A vertical ball screw, 25 mm across, turns at up to 2,400 rpm inside a tube that slides up and down it without turning. The screw's upper end is free. With the nut at its lowest, about 650 mm of screw stands above it. Design the piece that keeps this end from whipping.

The screw ends in a pin 20 mm across and 15 mm long, above a 25 mm shoulder, with an M8 thread in its end. An M8 screw with a washer 24 mm across closes it. The tube's bore is 41 mm as supplied, not machined, and passes the piece over 620 mm of travel. Grease from the nut is present; nobody reaches this place in service. One per machine, 200 a year.

A steel screw of about 22 mm root diameter, held at the nut and free for 650 mm, whirls at roughly 2,200 rpm. That is below running speed, so the end does need a guide.

Nothing clamps the bush, so it may turn with the screw or slip on the pin; at worst it rubs the tube's bore at π × 0.04 × 40 = 5 m/s. Acetal does that with little grease and doesn't score the tube. It is turned from bar in two chuckings.

The outside is 40 mm, leaving 0.5 mm a side. That takes up the bore's mill tolerance, yet stops the whip before it grows. The bore is 20.1 mm, an easy slip on the pin. The length is 14.5 ± 0.1 mm, about 0.5 mm less than the pin's. At the pin's full 15 mm, a bush turned 0.1 mm over, or grown with warmth, is pinched before the washer lands on steel; the end play does no harm. All edges have 1 mm chamfers, which lead the bush into the tube; the washer still overlaps the bore's chamfer by about 1 mm all round.

The part in build123d (millimetres):

```python
"""Guide bush. Keeps the screw's free end from whipping in the push tube."""

from build123d import *

JOURNAL = 20
BUSH_H = 14.5  # +/- 0.1; the pin is 15 long, so that the washer lands on steel
PUSH_D = 65
PUSH_WALL = 12


def profile(*corners):
    """Half section of a round piece, from corners (r, z) or (r, z, chamfer)."""
    points = []
    for k, corner in enumerate(corners):
        here = Vector(*corner[:2])
        neighbours = (corners[k - 1], corners[(k + 1) % len(corners)])
        points += [here + (Vector(*other[:2]) - here).normalized() * corner[2] for other in neighbours] if len(corner) == 3 else [here]
    return Plane.XZ * Face(Wire.make_polygon(points))


def annulus(inner, outer, z0, z1, edge=0.3):
    corners = (inner, z0), (outer, z0), (outer, z1), (inner, z1)
    return profile(*[(*corner, edge) if edge else corner for corner in corners])


with BuildPart() as bush:
    revolve(annulus(JOURNAL / 2 + 0.05, PUSH_D / 2 - PUSH_WALL - 0.5, 0, BUSH_H, 1), Axis.Z)

result = bush.part
```
